- A pair of these holds the lower eye of an electric cylinder that tilts a patient table.
- Datum: the eye's pin axis.
- The pair stands on a steel plate whose top is 45 mm below the axis, and is welded to it.
- Eye: 34.4 mm wide, in a gap of 34.6 mm, on a shoulder screw of 20 mm. The screw's head and nut bear on the outer faces, 60 mm apart.
- The cylinder leans 19° to 24° from upright as it works. Its gear case, wider than the pair, starts 40 mm from the axis.
- Full force 40 kN, push or pull: 20 kN on each lug.
- Under covers, dry.
- 300 pieces a year.

Two outer faces 60 mm apart round a 34.6 mm gap leave 12.7 mm for each lug, a stock plate. The eye has 0.1 mm of play on each side. The pin then bears with 20,000 / (20 × 12.7) = 79 MPa.

The lean sets the foot. At 24° the sideways part of 20 kN is 8.2 kN, 45 mm above the weld. A foot 76 mm long keeps bending to 30 MPa, with 19 MPa of pull on top. At the pin the lug is still 52 mm wide; less the bore, that is 48 MPa. S355 takes all this easily and welds without preheating at this thickness.

The head narrows to 40 mm, ends 24 mm above the axis and has corners rounded by 18 mm. So it stays inside the 40 mm at which the leaning gear case begins. The outline is laser-cut and the bore is drilled and reamed to 20 mm, since a cut hole would be too rough for the shoulder. The model shows the finished bore, but the reaming must wait: each lug is drilled to 19.5 mm, the pair is welded on a close-fitting pin with a 34.6 mm spacer between, and both bores are then reamed in one pass. Reamed singly beforehand, they would shift in welding by more than the few hundredths of play round the shoulder, and the screw would not pass.

The model, in FreeCAD:

```python
"""Clevis lug."""

import FreeCAD as App
import Part
from FreeCAD import Vector

T127 = 12.7
T190 = 19.05
SKIN = 3
ROD_END = (-10, 740)
TILT_TOP = 807
TILT_PLATE_TOP = TILT_TOP - SKIN
TILT_PLATE_Z = TILT_PLATE_TOP - T190

LUG_H = TILT_PLATE_Z - ROD_END[1]

outline = Part.makePolygon([
    Vector(-38, -LUG_H, 0),
    Vector(38, -LUG_H, 0),
    Vector(20, 24, 0),
    Vector(-20, 24, 0),
    Vector(-38, -LUG_H, 0),
])
plate = Part.Face(outline).extrude(Vector(0, 0, T127))
corners = [e for e in plate.Edges if e.BoundBox.ZLength > T127 / 2 and e.CenterOfMass.y > 0]
plate = plate.makeFillet(18, corners)

hole = Part.makeCylinder(20 / 2, T127 + 3, Vector(0, 0, T127), Vector(0, 0, -1))

result = plate.cut(hole)
Part.show(result)
```
